When a server's front cover is latched, its left end must not rattle; when the latch is released, that end should move out by itself. Something soft between cover and server has to do both.

The two faces are flat and parallel, 4 mm apart when latched. On the cover, a strip 7 mm wide and 36 mm tall is free, between the latch's openings and the rack's screws. The push should be 4 to 6 N: more would make the latch stiff to release. The part stays on the cover and is squeezed for months at 10 to 35 °C. 40,000 a year.

A block of self-adhesive urethane foam does both jobs without a moving part. The grade I want gives 40 kPa at a third's squeeze. With a 4 mm gap, that makes the pad 6 mm thick.

For about 5 N it needs some 120 mm² of face. I make it 6 x 20 mm, which fits the free strip with room at its sides, and 118 mm² x 0.04 MPa gives 4.7 N. The corners are rounded 1.5 mm so that they don't lift or peel, and the shape is cut with a steel-rule die. Foam loses some push when held squeezed for months, so the force after ageing is to be tested.

The part in OpenSCAD (millimetres):

```openscad
// Pad.

$fn = 96;

PAD_W = 6;
PAD_H = 20;
PAD_T = 6;
PAD_R = 1.5;

linear_extrude(height = PAD_T)
    offset(r = PAD_R)
        square([PAD_W - 2 * PAD_R, PAD_H - 2 * PAD_R], center = true);
```
